A coffee machine's water tank stands half outside the housing, and this part holds up the outer half. Take depth from the machine's rear, height from the worktop, and x outward from the housing's flat side.

The tank's rim stands at height 69, over depths 59 to 196 and out to x 35. Full, it weighs 35 N; allow 100 N for setting it down hard. The housing offers two 4.2 mm screws from inside, at height 22, depths 85 and 170. A valve coupling 25.8 mm across rises through our top at x 16, depth 127.5. Its 10 x 52 mm flange bears from below at height 66.3, with a 3.5 mm screw 21 mm to each side, and two hoses leave it toward the housing at height 49. Two rubber feet, 12 mm across and 4 mm high, go underneath. It's in plain sight beside ABS panels. Yearly need: 20,000.

I make this a hollow box in ABS, like the panels beside it, open toward the housing. The open side lets the coupling in and its hoses out, and the housing then hides it.

The box is 140 mm wide and 36 mm deep at the top, just beyond the tank's rim. It runs from height 4, which leaves room for the feet, up to 69. The load goes down the walls to the feet: 100 N on the 435 mm² of wall just above the floor is about 0.23 MPa, so the 2.5 mm side walls are ample, and so is the outer wall, which thins from 3.1 mm at the top to 2 mm at the foot.

Two bosses run from the outer wall to the open side, with 30 mm pilot holes, so no screw shows. The top has a 26.4 mm hole, 0.3 mm clear of the coupling all round, and two 3.8 mm screw holes. Slides form the top and bottom, so both are flat without draft: the tank stands level and the feet bond squarely.

The part in OpenSCAD (millimetres):

```openscad
// Tank support. x is depth, y is height, and z runs outward from the housing's flat side, where the part is open.

$fn = 96;
eps = 0.01;

WALL = 2.5;
DRAFT = 0.6;
PILOT = 3.3;  // hole for 4.2 thread-forming screws
HALF = 151;
FOOT = 4;
FLOOR = FOOT + WALL;
SHELF = 69;
SUPPORT_Y = [57.5, 197.5];
SUPPORT_OUT = 36;
VALVE = [167, 127.5];  // tank valve
SEAT = 66.3;
COUPLING_EAR = 21;
SHELF_HOLES = [[-COUPLING_EAR, 3.8], [0, 26.4], [COUPLING_EAR, 3.8]];
SUPPORT_SCREWS = [for (x = [85, 170]) [x, 22]];

width = SUPPORT_Y[1] - SUPPORT_Y[0];
middle = [(SUPPORT_Y[0] + SUPPORT_Y[1]) / 2, (FOOT + SHELF) / 2];
edge_r = 3;
pocket_r = 1.5;

// Cylinder that narrows upward by the draft angle
module drafted_cylinder(r, h) {
    cylinder(r1 = r, r2 = r - h * tan(DRAFT), h = h);
}

// Half of the block's cross-section, with its outer edge rounded
module half_section(top) {
    steps = 24;
    z = top - edge_r;
    x = width / 2 - z * tan(DRAFT) - edge_r / cos(DRAFT);
    polygon(concat(
        [[0, 0], [width / 2, 0]],
        [for (i = [0:steps])
            let (a = DRAFT + (90 - DRAFT) * i / steps)
            [x + edge_r * cos(a), z + edge_r * sin(a)]],
        [[0, top]]
    ));
}

// Thin slice of the block, from y - eps to y
module slice(y, top) {
    translate([middle[0], y, 0])
        rotate([90, 0, 0])
            linear_extrude(eps)
                for (side = [0, 1])
                    mirror([side, 0]) half_section(top);
}

// Drafted block, trimmed to the side profile
module block() {
    hull() {
        slice(FOOT + eps, SUPPORT_OUT - 1.3);
        slice(SHELF, SUPPORT_OUT);
    }
}

// Pocket, open toward the housing
module pocket() {
    dx = width / 2 - WALL - pocket_r;
    dy = (SHELF - WALL - FLOOR) / 2 - pocket_r;
    hull()
        for (x = [-dx, dx], y = [-dy, dy])
            translate([middle[0] + x, middle[1] + y, -eps])
                drafted_cylinder(pocket_r, SUPPORT_OUT - 3.2 + eps);
}

// Bosses narrow from the root to the tip at z = 0, with pilot holes from the tip
module bosses() {
    for (p = SUPPORT_SCREWS)
        translate([p[0], p[1], SUPPORT_OUT - 3])
            mirror([0, 0, 1])
                drafted_cylinder(8.8 / 2, SUPPORT_OUT - 3);
}

module pilots() {
    for (p = SUPPORT_SCREWS)
        translate([p[0], p[1], -eps])
            drafted_cylinder((PILOT + 0.15) / 2, 30 + eps);
}

// Holes in the shelf for the valve and its coupling
module shelf_holes() {
    for (hole = SHELF_HOLES)
        translate([VALVE[1] + hole[0], SEAT - 1, VALVE[0] - HALF])
            rotate([-90, 0, 0])
                cylinder(d = hole[1], h = SHELF - SEAT + 1 + eps);
}

difference() {
    union() {
        difference() {
            block();
            pocket();
        }
        bosses();
    }
    pilots();
    shelf_holes();
}
```
